Two rotor masts, 514.35 mm apart, must turn in step. Design the shaft that joins their bevel gears. It runs at 2,710 rpm and carries up to 0.8 N m.

Distances are from the front mast's axis. Ball bearings of 5 mm bore are centred at 30, 50, 464.35 and 484.35 mm. A sleeve of 5.03 mm bore carries a further bearing near 250 mm. The gears sit on sleeves of the same bore, which reach from 12 to 27.85 mm from each mast. Each gear and sleeve is drilled across for an M2 bolt, 20.5 mm from its mast. The two bolts must be parallel, because they fix the rotors' phase.

The masts are 5 mm thick. The front one crosses the shaft's line, and the rear one ends 13 mm above it. Keep the mass down; a few degrees of twist do no harm. One per machine, 60 a year.

With the bearings fixing 5 mm outside, the choice is between bar and tube. A tube with a 0.75 mm wall has half the mass of a solid bar and three quarters of its stiffness in twist. At 0.8 N m it winds up about 6° between the bolts.

It is precision tube in stainless 304, faced to 488.35 mm, so that it ends 13 mm from each mast axis, and ground to fit the bearings.

Both 2.1 mm cross holes are drilled in one jig, which makes them parallel. The bolt presses on each wall with 800/4.25 = 188 N, or 188/(2 × 0.75) = 125 MPa. The middle bearing leaves free spans of some 212 mm at most, which first whirl above 15,000 rpm even if their ends count as hinged.

The part in build123d (millimetres):

```python
"""Synchronizing shaft."""

from build123d import *

X = Vector(1, 0, 0)
LEAD_IN = 0.3
SPAN = 514.35
MAST_D = 5
CROSS_HOLE = 2.1
MITRE_BOLT = 20.5
SHAFT_WALL = 0.75
SHAFT_END = 13


def outline(points, radius=0):
    """A polygon with rounded corners."""
    area = sum(a[0] * b[1] - b[0] * a[1] for a, b in zip(points, points[1:] + points[:1]))
    with BuildSketch(mode=Mode.PRIVATE) as sketch:
        Polygon(*(points if area > 0 else points[::-1]), align=None)
        if radius:
            fillet(sketch.vertices(), radius)
    return sketch.sketch


def section(points):
    """A turned section, given as (radius, z)."""
    return Plane.XZ * outline(points)


def bush_section(bore, outside, start, end, edge=LEAD_IN):
    """A ring whose outer edges are broken."""
    r = outside / 2
    return [(bore / 2, start), (r - edge, start), (r, start + edge), (r, end - edge), (r - edge, end), (bore / 2, end)]


def bore(diameter, start, direction, depth):
    """A cutter for a plain hole from start along direction."""
    return Solid.make_cylinder(diameter / 2, depth, Plane(origin=start, z_dir=direction))


def cut(*cutters):
    add(list(cutters), mode=Mode.SUBTRACT)


SHAFT_HOLES = [MITRE_BOLT, SPAN - MITRE_BOLT]

with BuildPart() as shaft:
    revolve(section(bush_section(MAST_D - 2 * SHAFT_WALL, MAST_D, SHAFT_END, SPAN - SHAFT_END)), Axis.Z)
    cut(*[bore(CROSS_HOLE, (-MAST_D, 0, z), X, 2 * MAST_D) for z in SHAFT_HOLES])

result = shaft.part
```
